- Planet of the first, fast gear stage behind a small air motor in a hand tool. Three share the load.
- Pin: hardened, 4 mm, 8.7 mm from the gearbox axis.
- Sun: 10 teeth, module 0.6, 20 degrees, profile shift 0.4, on the motor's shaft.
- Ring: fixed, 47 internal teeth, profile shift 0.16, tips on 27.4 mm, roots on 29.9 mm.
- Endwise: the carrier's face is the datum, and a fixed steel washer lies 6.4 mm from it.
- Torque on the sun: 0.9 N m at stall, in both directions.
- Speed: the motor reaches 12,000 rpm. The planet then turns on its pin at 12,000 / 5.7 × 47/18 = 5,500 rpm.
- Lubrication: grease, filled at assembly.
- Quantity: 12,000 a year.

The ring and the 8.7 mm orbit settle the tooth count: 47 − 2 × 8.7 / 0.6 = 18. Without profile shift, 10 and 18 teeth would mesh at 8.4 mm. The sun's shift of 0.4 and 0.16 on this gear make up the missing 0.3 mm.

At stall each planet takes about 0.9 / (3 × 0.0031) = 100 N from the sun. A 6 mm face carries that easily, at roughly 100 / (6 × 0.6 × 0.31) = 90 N/mm² in the tooth root. It also leaves 0.2 mm free at each end, so the gear does not bind between carrier and washer.

The teeth are hobbed in 16MnCr5 and case-hardened. The flanks resist wear while the core stays tough, which matters because a planet's teeth are bent both ways in every turn.

The bore is honed to 4.04 mm and runs straight on the hardened pin in grease. A stock needle sleeve for this pin, 8 mm across, would leave only 0.7 mm under the tooth roots.

CAD program (CadQuery, mm):

```python
"""Narrow planet gear."""

from math import acos, cos, pi, radians, sin, tan
import cadquery as cq

PLANET_W = 6
PIN_D = 4
PLAY = 0.04
MODULE = 0.6
PLANET_TEETH = 18
BACKLASH = 0.03
PLANET_SHIFT = 0.16
PLANET_D = 12.2


def gear_outline(teeth, shift, tip_d, thinning=BACKLASH):
    """Involute teeth, one of them on +x."""
    pressure = radians(20)
    tip = tip_d / 2
    root = MODULE * (teeth - 2.5 + 2 * shift) / 2
    base = MODULE * teeth / 2 * cos(pressure)
    heel = root + 0.3 * MODULE  # where the root's rounding begins
    half_at_base = (pi / 2 + 2 * shift * tan(pressure) - thinning / MODULE) / teeth + tan(pressure) - pressure
    radii = [base + (tip - base) * k / 4 for k in range(5)]
    flank = [(r, half_at_base - tan(acos(base / r)) + acos(base / r)) for r in radii]
    foot, top = flank[0][1], flank[-1][1]

    outline = cq.Workplane("XY").moveTo(heel * cos(foot), -heel * sin(foot))
    for k in range(teeth):
        def point(r, angle):
            return r * cos(2 * pi * k / teeth + angle), r * sin(2 * pi * k / teeth + angle)

        outline = (
            outline
            .lineTo(*point(base, -foot))
            .spline([point(r, -angle) for r, angle in flank[1:]], includeCurrent=True)
            .threePointArc(point(tip, 0), point(tip, top))
            .spline([point(r, angle) for r, angle in flank[-2::-1]], includeCurrent=True)
            .lineTo(*point(heel, foot))
            .threePointArc(point(root, pi / teeth), point(heel, 2 * pi / teeth - foot))
        )
    return outline.close()


result = (
    gear_outline(PLANET_TEETH, PLANET_SHIFT, PLANET_D)
    .extrude(PLANET_W)
    .faces(">Z")
    .workplane(origin=(0, 0, PLANET_W))
    .hole(PIN_D + PLAY)
)
```
